A toy rover needs a side piece that ties its front leg, rear pivot, front panel and wing to the chassis rail. It fills one 6.35 mm layer, with the rail and the panel's bracket against its inner face and the leg and the wing's knuckle against its outer one. Take the first leg hole as datum, x to the rear and z up, in mm. The leg is pinned at x = 0 and 12.7, the rail at 25.4 and 38.1, and a 4 mm pivot shaft passes at 63.5, all at z = 0. The bracket is pinned at (-12.7, 19.05) and (-6.35, 30.05), and the knuckle plugs in at (12.7, 31.75). Every hole is the system's: 4.2 mm, with recesses 5.0 mm wide and 1.0 mm deep. A child who leans on the rover's middle puts about 110 N on the shaft hole, since the wheels stand well outside it. Left and right sides together come to 200,000 a year, for indoor play.

Eight joints in one plane call for one flat moulding. It is injection moulded in ABS, parted at mid-thickness and the same on both faces, so one shape serves left and right.

The lower part is a beam 12 mm wide and 6.25 mm thick with six holes. It is pocketed from both faces to a 1.1 mm web, with a 1.1 mm rim, 6.8 mm bosses and a 1 mm spine. At the shaft hole 3.45 mm of bore is left, so the lean presses it with only 110 / (4 × 3.45) = 8 MPa.

The three upper holes sit on a horn, a strip 8.4 mm wide that runs from the first hole through each of them in turn. It is open like a hook and carries the wing at its end, so its side walls are 2 mm thick. The gate is on the lower edge near the horn.

The part in build123d (millimetres):

```python
"""Chassis side. A beam whose horn carries a front panel and a wing.
The first leg hole is the origin, at mid-thickness. x runs to the rear, y up (the brief's z), and z across the rover."""

import math
from functools import cache
from build123d import *

PITCH = 12.7
LAYER = PITCH / 2
PLAY = 0.05  # each face stands this far inside its layer
THICK = LAYER - 2 * PLAY
WIDTH = 12.0
CORNER_R = 5.3
NOTCH_W, NOTCH_DEPTH = 2.4, 0.7
RIM, RIB, WEB = 1.0, 1.0, 1.1
BEAM_RIM = 1.1
BOSS_D = 6.8
DRAFT, CORE_DRAFT = 1.0, 0.6
POCKET_CORNER_R, POCKET_FLOOR_R = 0.4, 0.3
HOLE_D = 4.2
RECESS_D, RECESS_DEPTH = 5.0, 1.0  # takes a peg's collar or bead
LEAD_IN = (RECESS_D - HOLE_D) / 2
SIDE_HOLES = 6
HORN_W = 8.4
PANEL_LEAN = 30
HORN_LOW = (-PITCH, 1.5 * PITCH)  # from the first leg hole
HORN_HIGH = (HORN_LOW[0] + PITCH * math.sin(math.radians(PANEL_LEAN)), HORN_LOW[1] + PITCH * math.cos(math.radians(PANEL_LEAN)))
HORN_WING = (PITCH, 2.5 * PITCH)


def polar(radius, degrees):
    return radius * math.cos(math.radians(degrees)), radius * math.sin(math.radians(degrees))


def row(count, start=(0, 0), degrees=0):
    """Hole centres on the grid, along a straight run."""
    return [(start[0] + polar(PITCH * k, degrees)[0], start[1] + polar(PITCH * k, degrees)[1]) for k in range(count)]


def between(a, b):
    """The place half way from a to b, with its x along them."""
    return Location(((a[0] + b[0]) / 2, (a[1] + b[1]) / 2), math.degrees(math.atan2(b[1] - a[1], b[0] - a[0])))


def turned(half_section, axis):
    """A solid of revolution about X or Z, from (along, radius) corners."""
    with BuildPart() as solid:
        with BuildSketch(Plane.XY if axis == Axis.X else Plane.ZX):
            with BuildLine():
                Polyline((half_section[0][0], 0), *half_section, (half_section[-1][0], 0), close=True)
            make_face()
        revolve(axis=axis)
    return solid.part


def drafted(sketch, start, end, angle=DRAFT):
    """A sketch of the XY plane drawn from z = start to z = end, narrowing on its way by the mould's draft."""
    way = math.copysign(1, end - start)
    solids = []
    for face in sketch.faces():
        with BuildPart() as solid:
            extrude(Plane.XY.offset(start) * face, amount=abs(end - start), dir=(0, 0, way))
            draft(solid.faces().filter_by(lambda f: abs(f.normal_at().Z) < 0.5), Plane((0, 0, start), z_dir=(0, 0, way)), angle)
        solids += solid.solids()
    return Part(solids)


def pocket_cores(sketch, mouth, floor):
    """What the mould's cores take out from z = mouth to z = floor, with draft and round inside corners."""
    cores = []
    for face in sketch.faces():
        with BuildSketch() as rounded:
            add(face)
            offset(amount=-POCKET_CORNER_R, kind=Kind.INTERSECTION)
            offset(amount=POCKET_CORNER_R)
        for solid in drafted(rounded.sketch, mouth, floor, CORE_DRAFT).solids():
            with BuildPart() as core:
                add(solid)
                fillet(core.edges().group_by(Axis.Z)[0 if floor < mouth else -1], POCKET_FLOOR_R)
            cores += core.solids()
    return Part(cores)


@cache
def system_hole():
    """The system's hole about its middle: a bore with a recess and a 45 degree lead-in at each end."""
    floor = THICK / 2 - RECESS_DEPTH
    half = [(floor - LEAD_IN, HOLE_D / 2), (floor, RECESS_D / 2), (LAYER / 2, RECESS_D / 2)]
    return turned([(-z, r) for z, r in reversed(half)] + half, Axis.Z)


def notches(runs, edge):
    """A V in both edges between each two holes."""
    with BuildSketch() as vees:
        with Locations(*[between(a, b) for run in runs for a, b in zip(run, run[1:])]):
            with Locations((0, edge), (0, -edge)):
                Polygon((-NOTCH_W / 2, 0), (0, -NOTCH_DEPTH), (NOTCH_W / 2, 0), (0, NOTCH_DEPTH))
    return vees.sketch


def beam_outline(runs, inset=0.0):
    """Straight runs of holes, with round corners and notched edges. Two runs start from one round knee."""
    width = WIDTH - 2 * inset
    with BuildSketch() as outline:
        for run in runs:
            length = math.dist(run[0], run[-1])
            with Locations(between(run[0], run[-1])):
                if len(runs) == 1:
                    RectangleRounded(length + width, width, CORNER_R - inset)
                else:
                    SlotCenterToCenter(length, width)
                    with Locations((length / 2, 0)):
                        RectangleRounded(width, width, CORNER_R - inset)
        add(notches(runs, WIDTH / 2 - inset), mode=Mode.SUBTRACT)
    return outline.sketch


def beam_pockets(runs, braced=False):
    """What is cored out of each face: all inside the rim but the bosses, the spine and, on a braced beam, the diagonal ribs."""
    with BuildSketch() as pockets:
        add(beam_outline(runs, BEAM_RIM))
        for run in runs:
            with Locations(between(run[0], run[-1])):
                Rectangle(math.dist(run[0], run[-1]), RIB, mode=Mode.SUBTRACT)
            with Locations(*run):
                Circle(BOSS_D / 2, mode=Mode.SUBTRACT)
                for degrees in (45, -45) if braced else ():
                    Rectangle(WIDTH + 2 * RIM, RIB, rotation=degrees, mode=Mode.SUBTRACT)
    return pockets.sketch


def beam_part(outline, pockets, holes):
    cores = pocket_cores(pockets, THICK / 2, WEB / 2)
    with BuildPart() as beam:
        add(drafted(outline, 0, THICK / 2))
        mirror(about=Plane.XY)
        with Locations(*holes):
            add(system_hole(), mode=Mode.SUBTRACT)
        add([cores, cores.mirror(Plane.XY)], mode=Mode.SUBTRACT)
    return beam.part


def horn_strip(width):
    path = [(0, 0), HORN_LOW, HORN_HIGH, HORN_WING]
    with BuildSketch() as strip:
        for a, b in zip(path, path[1:]):
            with Locations(between(a, b)):
                SlotCenterToCenter(math.dist(a, b), width)
    return strip.sketch


runs, horn_holes = [row(SIDE_HOLES)], [HORN_LOW, HORN_HIGH, HORN_WING]
with BuildSketch() as outline:
    add(beam_outline(runs))
    add(horn_strip(HORN_W))
with BuildSketch() as pockets:
    add(horn_strip(HORN_W - 4 * RIM))
    add(beam_outline(runs), mode=Mode.SUBTRACT)
    with Locations(*horn_holes):
        Circle(BOSS_D / 2, mode=Mode.SUBTRACT)
    add(beam_pockets(runs))

result = beam_part(outline.sketch, pockets.sketch, runs[0] + horn_holes)
```
